- The face to which users bolt their tools on a robot arm. Behind it sits a force sensor that must carry all of the load.
- Datum: the tool face and its axis.
- Tool face to ISO 9409-1-50-4-M6: 63 mm rim, 31.5 mm recess, four M6 on a 50 mm circle, one 6 mm pin hole.
- Sensor: its hub, 32 mm across, seats 17.55 mm behind the face. It has six M4 screws on a 23 mm circle, with 6 mm of screw standing out, and two 4 mm pins on the same circle that reach 6 mm in. Counted from opposite the tool face's pin hole, the screws are at 30° and every 60° on, the pins at 60° and 300°. Its spokes start outside the hub and must move freely.
- Housing: a 63.4 mm bore surrounds the flange from 6.5 mm behind the face. Seal this gap to IP54.
- Load: 98 N with a moment of 21 N m; twist up to 110 N m in a fault.
- 4,000 a year.

Nearly every surface is round, so I turn the flange from 6061-T6 and drill it from both sides.

Only a pad 32 mm across touches the sensor. The rest of the back lies 1 mm lower, so the spokes bend without touching.

The flange stands 0.2 mm clear of the housing all round. A groove holds an O-ring of 2 mm cord in 1.7 mm of room. The 15% squeeze seals, yet lets little force past the sensor.

In a fault the twist goes through the two pins, which stand 19.9 mm apart: 110 / 0.0199 = 5.5 kN each. On 4 × 6 mm of aluminium that is 230 MPa, under the yield of about 275, without counting the screws' friction. Each pin's own section of 12.6 mm² sees 440 MPa in shear. Soft pins to ISO 2338 could shear at that, so hardened ones to ISO 8734, 4 × 12, must go in.

Holes from both sides share the depth. The recess is 6.2 mm deep, which leaves 11.35 mm above it; the M4 holes stop 2 mm short of breaking through. The M6 threads are 9.5 mm deep and also blind, so no water gets in. Their mouths are chamfered.

CAD program (build123d, mm):

```python
"""Tool flange. z runs along its axis from the tool toward the sensor; the tool face lies at z = -116.55, not at 0, and looks down."""

import math
from collections import namedtuple
from types import SimpleNamespace as Sizes
from build123d import *

WRIST_3 = 116.55
LEAD_IN = 0.4
DOWEL_GRIP = 0.03  # on the diameter: holes that hold a dowel are reamed so much under size
PITCH = {2: 0.4, 3: 0.5, 4: 0.7, 5: 0.8, 6: 1, 8: 1.25}
TOOL_FACE = -WRIST_3
TOOL_RIM_R = 31.5
TOOL_RECESS_R = 15.75
TOOL_RECESS = 6.2
TOOL_BOLT_R = 25
TOOL_BOLTS, TOOL_PIN, TOOL_SINK = (45, 135, 225, 315), 180, 6.8
SENSOR_Z = -99
SENSOR_HUB = 16
SENSOR_HUB_BOLT_R = 11.5
SENSOR_BOLTS = range(30, 360, 60)
SENSOR_PINS = (60, 300)
TOOL_SEAL_Z = -106


def polar(r, angle):
    return r * math.cos(math.radians(angle)), r * math.sin(math.radians(angle))


def corners(points):
    """Corners (x, y) or (x, y, radius) of a closed outline, each as (start, middle, end, centre); a negative radius is a chamfer."""
    out = []
    for before, here, after in zip(points[-1:] + points[:-1], points, points[1:] + points[:1]):
        p, r = Vector(here[:2]), here[2] if len(here) > 2 else 0
        a, b = (Vector(before[:2]) - p).normalized(), (Vector(after[:2]) - p).normalized()
        if r > 0:
            half, way = math.acos(a.dot(b)) / 2, (a + b).normalized()
            centre = p + way * (r / math.sin(half))
            out.append((p + a * (r / math.tan(half)), centre - way * r, p + b * (r / math.tan(half)), centre))
        else:
            out.append((p - a * r, None, p - b * r, None))
    return out


def outline(points, plane=Plane.XY):
    ends, edges = corners(points), []
    for (start, middle, end, _), following in zip(ends, ends[1:] + ends[:1]):
        if (end - start).length > 1e-6:
            edges.append(Edge.make_line(start, end) if middle is None else Edge.make_three_point_arc(start, middle, end))
        if (following[0] - end).length > 1e-6:
            edges.append(Edge.make_line(end, following[0]))
    face = Face(Wire(edges))
    return plane * (face if face.normal_at().Z > 0 else -face)


def section(points):
    """Half a section (r, z), to revolve about z."""
    return outline(points, Plane.XZ)


Bore = namedtuple("Bore", "at along d depth tap pitch thread seat seat_depth sink ream", defaults=[0] * 7)
UP, DOWN = (0, 0, 1), (0, 0, -1)


def tapped(at, along, size, thread, pitch=None):
    pitch = pitch or PITCH[size]
    return Bore(at, along, round(size - pitch, 2), thread + 3 * pitch, size, pitch, thread)


def drilled(bores):
    """The room that these holes take: drill with its point, thread, counterbore and countersink."""
    solids = []
    for b in bores:
        r = b.d / 2
        wide, deep = (b.tap / 2, b.thread) if b.tap else (b.seat / 2, b.seat_depth)
        shelf, top = ([(r, deep), (wide, deep)], wide) if wide else ([], r)
        mouth = shelf + ([(top, b.sink / 2 - top), (b.sink / 2 + 0.5, -0.5)] if b.sink else [(top, -0.5)])
        solids.append(Plane(b.at, z_dir=b.along) * Solid.revolve(section([(0, -0.5), (0, b.depth + (0 if b.ream else 0.3 * b.d)), (r, b.depth), *mouth]), 360, Axis.Z))
    return solids


def tool_flange_profile():
    floor, root = TOOL_FACE + TOOL_RECESS, TOOL_RIM_R - 1.5
    return [(0, floor), (TOOL_RECESS_R, floor), (TOOL_RECESS_R, TOOL_FACE, -LEAD_IN), (TOOL_RIM_R, TOOL_FACE, -0.6), (TOOL_RIM_R, TOOL_SEAL_Z - 1.3), (root, TOOL_SEAL_Z - 1.3), (root, TOOL_SEAL_Z + 1.3),
            (TOOL_RIM_R, TOOL_SEAL_Z + 1.3), (TOOL_RIM_R, SENSOR_Z - 1, -0.6), (SENSOR_HUB, SENSOR_Z - 1), (SENSOR_HUB, SENSOR_Z), (0, SENSOR_Z)]


def tool_flange_holes():
    return Sizes(face=[*(tapped((*polar(TOOL_BOLT_R, a), TOOL_FACE), UP, 6, 9.5)._replace(sink=TOOL_SINK) for a in TOOL_BOLTS), Bore((*polar(TOOL_BOLT_R, TOOL_PIN), TOOL_FACE), UP, 6, 7, sink=TOOL_SINK, ream=1)],
                 back=[*(tapped((*polar(SENSOR_HUB_BOLT_R, a), SENSOR_Z), DOWN, 4, 7.1)._replace(depth=8.4) for a in SENSOR_BOLTS),
                       *(Bore((*polar(SENSOR_HUB_BOLT_R, a), SENSOR_Z), DOWN, 4 - DOWEL_GRIP, 7, ream=1) for a in SENSOR_PINS)])


with BuildPart() as flange:
    revolve(section(tool_flange_profile()), Axis.Z)
    add(drilled(sum(vars(tool_flange_holes()).values(), [])), mode=Mode.SUBTRACT)

result = flange.part
```
